A robot joint needs a hollow motor shaft that drives a strain wave gear at one end and carries a brake disc at the other. Positions are along the axis from the joint's output seam.

- **Inside:** a fixed-length cable tube, 19 mm across, turns slowly through the full length.
- **Seals:** a 22 mm seal at 9.5 to 13.5 mm, whose lip touches the shaft at 12.3 to 13 mm, and a 25 mm lip at 36 to 40 mm.
- **Wave generator:** 14.5 to 27 mm, bore 24 mm with flats 22.6 apart, kept by a 1.2 mm circlip near its front.
- **Bearings:** 25×37×7, at 42 to 49 and 81.5 to 88.5 mm.
- **Rotor:** 28 mm bore, 55.5 to 80.5 mm, bonded.
- **Brake disc:** 93 to 97 mm, same flatted bore.
- **Encoder ring:** 22 mm bore, 97.2 to 109 mm, pressed on.

It turns at 3,030 rpm and carries 2.2 N m at peak. Grease at the gear end. Three per arm, 3,000 a year.

Torque hardly matters: at the flats, where the wall is 1.3 mm, 2.2 N m gives about 2.5 MPa. What counts is hard, true seats for bearings and seal lips. So the shaft is 42CrMo4, turned from tube, milled at the flats, hardened and ground at the journals.

The 20 mm bore clears the cable tube by 0.5 mm all round. From there the outside steps up from both ends, 22, 24, 25, then 28 mm, so every piece slides over smaller seats to its own.

The 28 mm middle gives each bearing a shoulder. A 30 mm collar at 55.5 mm stops the rotor while its adhesive cures.

Two flats, 22.6 mm apart, drive the wave generator, and two more the brake disc; no keyway cuts into the thin wall. The circlip groove is 1.3 mm wide. The step at 97.2 mm stops the encoder ring, which also keeps the brake disc in place.

CAD program (CadQuery, mm):

```python
"""Large motor shaft."""

import cadquery as cq

SNUG = 0.005  # ground bearing journals, k5
LEAD = 0.5  # lead-in chamfer
EDGE = 0.3  # broken edge


class LARGE:
    flange_floor, nose_r, nose_seal = (4, 13.5), 11, (14, 4)  # output flange
    spline = (14, 24)  # size 25 gear
    clip = (11.45, 1.2, 1.7)  # the cam's circlip: root, thickness, margin
    stack = (56, 80)  # motor
    bearing, front, rear = (12.5, 18.5, 7), 42, 81.5
    shaft_bore, rotor_r, stub_r, flats, shaft_top = 10, 14, 12, 22.6, 109
    plate = (86, 91.5)  # brake plate


CAM_HUB = 3
DISC_HUB = 4


def outline(*corners):
    """A closed half section from corners (r, z) or (r, z, chamfer)."""
    points = []
    for k, corner in enumerate(corners):
        here = cq.Vector(*corner[:2])
        ways = [cq.Vector(*corners[n % len(corners)][:2]) - here for n in (k - 1, k + 1)]
        points += [here + way.normalized() * corner[2] for way in ways] if corner[2:] else [here]
    return [(round(p.x, 3), round(p.y, 3)) for p in points]


def shaft_flats(j):
    """The two lengths with driving flats: under the wave generator, and under the brake disc."""
    return (j.spline[0] + 0.5, j.spline[1] + CAM_HUB), (j.plate[1] + 1.5, j.plate[1] + 1.7 + DISC_HUB)


def clip_groove(j):
    """Root radius and the two flanks of the groove for the wave generator's circlip, DIN 471."""
    root, thick, margin = j.clip
    low = shaft_flats(j)[0][0] + margin
    return root, low, low + thick + 0.1


def shaft_outline(j):
    (nose, wave), (disc, ring), tip = *shaft_flats(j), j.flange_floor[1] - j.nose_seal[1] + 0.5
    journal, shoulder, stop, collar = j.bearing[0] + SNUG, j.front + j.bearing[2], j.stack[0] - 0.5, j.rotor_r + 1
    return outline((j.shaft_bore, tip), (j.nose_r, tip, EDGE), (j.nose_r, nose), (j.stub_r, nose + LEAD), (j.stub_r, wave), (journal, wave + 1), (journal, shoulder), (j.rotor_r, shoulder),
                   (j.rotor_r, stop - 3), (collar, stop - 2), (collar, stop), (j.rotor_r, stop), (j.rotor_r, j.rear, EDGE), (journal, j.rear),
                   (journal, disc - 1), (j.stub_r, disc), (j.stub_r, ring), (j.nose_r, ring), (j.nose_r, j.shaft_top, EDGE), (j.shaft_bore, j.shaft_top))


j = LARGE

root, *flanks = clip_groove(j)
shaft = cq.Workplane("XZ").polyline(shaft_outline(j)).close().revolve(360, (0, 0, 0), (0, 1, 0))
groove = cq.Workplane("XY").workplane(offset=flanks[0]).circle(j.rotor_r).circle(root).extrude(flanks[1] - flanks[0])
shaft = shaft.cut(groove)
for low, high in shaft_flats(j):
    y = j.flats / 2 + 1
    sides = cq.Workplane("XY").workplane(offset=low).pushPoints([(0, y), (0, -y)]).rect(2 * j.stub_r, 2).extrude(high - low)
    shaft = shaft.cut(sides)

result = shaft
```
